A hand lever in front of a boat's panel turns a valve plug behind it through this shaft; 20,000 a year. Heights are from the axis of the 2 mm cross pin that joins shaft and plug. The plug offers a 6.2 mm socket from 2.8 down to -3.8, then a 4 mm hole, 1 mm off centre along the pin, down to -5.2; the two must go together one way only. An 8 mm bore guides the shaft from 13.1 to 17.8, above a 7.65 x 1.78 mm O-ring in a 10.8 mm pocket that is slid on over the shaft's top. The lever's underside is at 39, its socket may be 5.5 mm deep, and an M4 x 10 screw seats at 46.7. The lever must fit without play and one way round. It brings 1.5 N·m of torque and 4.4 N·m of bending, in fuel and salt air.

The guide and O-ring settle the diameter: 7.92 mm runs in the 8 mm bore and squeezes the cord by 19%. Bending of 4.4 N·m gives 90 MPa there, and about 115 MPa where flats and thread thin the tip. C360 brass carries that, turns cleanly and resists the fuel.

The foot is 6 mm, loose in its socket so the plug can centre itself. With the pin hole through it, 1.5 N·m gives about 50 MPa. Half a peg below it enters the off-centre hole one way round.

At the tip, two flats lean 4 degrees each, so the screw wedges the lever on without play. At the shaft's top they lie 2.6 and 3.4 mm from the axis, which lets the lever fit one way round only. At 2.8 and 3.2 mm, a lever turned round could still wedge on higher up: with 0.25 mm of play around the screw in a 4.5 mm hole, it would grip only about 2 mm too high, and the screw would hold it there, pointing the opposite way. At 2.6 and 3.4 mm, the flats of a lever turned round clash with the shaft's by 0.8 mm, more than the 0.35 mm that the taper gives over 5 mm and the screw's 0.25 mm together, so the lever can't wedge on with its screw in. The lever's designer is asked to put the socket's flats at the same 2.6 and 3.4 mm, at the height of the shaft's top. Their ends run out on a 4 mm radius and the tip is chamfered, because the O-ring slides over both. The M4 thread is 9.5 mm deep, beyond the screw's end.

The part in FreeCAD (millimetres):

```python
"""Stem."""

from math import radians, tan
import FreeCAD as App
import Part
from FreeCAD import Vector

DRILL_POINT = 140
LEAD_IN = 0.7  # of the chamfers that an O-ring passes
BREAK = 0.2
PIN_D = 2
GUIDE_D = 8
STEM_D, STEM_TOP = GUIDE_D - 0.08, 44
FOOT_D, FOOT_END, FOOT_TOP = 6, -3.6, 3.1
PEG_D, PEG_END, PEG_FLAT = 3.6, -4.8, -0.6  # half a peg under the foot, for the plug's off-centre hole
FLATS = (2.6, -3.4)  # so far off centre that a lever turned round can't wedge on
FLAT_LENGTH, FLAT_TAPER, RUN_OUT_R = 5.6, 4, 4  # the screw wedges the lever on them without play
TAP_DRILL, TAP_LENGTH, TAP_DRILLED = 3.3, 9.5, 12
SCREW_D = 4


def slope(angle):
    return tan(radians(angle))


def point(d, angle=DRILL_POINT):
    """Length of a drill's point."""
    return d / 2 / slope(angle / 2)


def half_section(*corners):
    """One side of a round shape, from its corners as (diameter, place along the axis)."""
    points = [Vector(d / 2, 0, z) for d, z in corners]
    return Part.Face(Part.makePolygon(points + points[:1]))


thread_end, floor = STEM_TOP - TAP_LENGTH, STEM_TOP - TAP_DRILLED
stem = half_section(
    (0, PEG_END), (PEG_D, PEG_END), (PEG_D, FOOT_END), (FOOT_D - 2 * BREAK, FOOT_END),
    (FOOT_D, FOOT_END + BREAK), (FOOT_D, FOOT_TOP), (STEM_D - 2 * BREAK, FOOT_TOP),
    (STEM_D, FOOT_TOP + BREAK), (STEM_D, STEM_TOP - LEAD_IN), (STEM_D - 4 * BREAK, STEM_TOP),
    (SCREW_D + 2 * BREAK, STEM_TOP), (SCREW_D, STEM_TOP - BREAK), (SCREW_D, thread_end),
    (TAP_DRILL, thread_end), (TAP_DRILL, floor), (0, floor - point(TAP_DRILL)),
).revolve(Vector(0, 0, 0), Vector(0, 0, 1), 360)

# drive flats; the O-ring slides up their run-outs
for flat, angle in zip(FLATS, (FLAT_TAPER, 180 - FLAT_TAPER)):
    height = 2 * (FLAT_LENGTH + RUN_OUT_R)
    cutter = Part.makeBox(3 * RUN_OUT_R, 2 * STEM_D, height, Vector(0, -STEM_D, -height / 2))
    cutter = cutter.makeFillet(RUN_OUT_R, [e for e in cutter.Edges if e.BoundBox.YLength > STEM_D])
    cutter = cutter.rotated(Vector(0, 0, 0), Vector(0, -1, 0), angle)
    stem = stem.cut(cutter.translated(Vector(flat, 0, STEM_TOP)))

stem = stem.cut(
    Part.makeBox(FOOT_D, FOOT_D, FOOT_D, Vector(-FOOT_D / 2, PEG_FLAT, FOOT_END - FOOT_D))
)
stem = stem.cut(Part.makeCylinder(PIN_D / 2, STEM_D, Vector(0, -STEM_D / 2, 0), Vector(0, 1, 0)))

result = stem.removeSplitter()
Part.show(result)
```
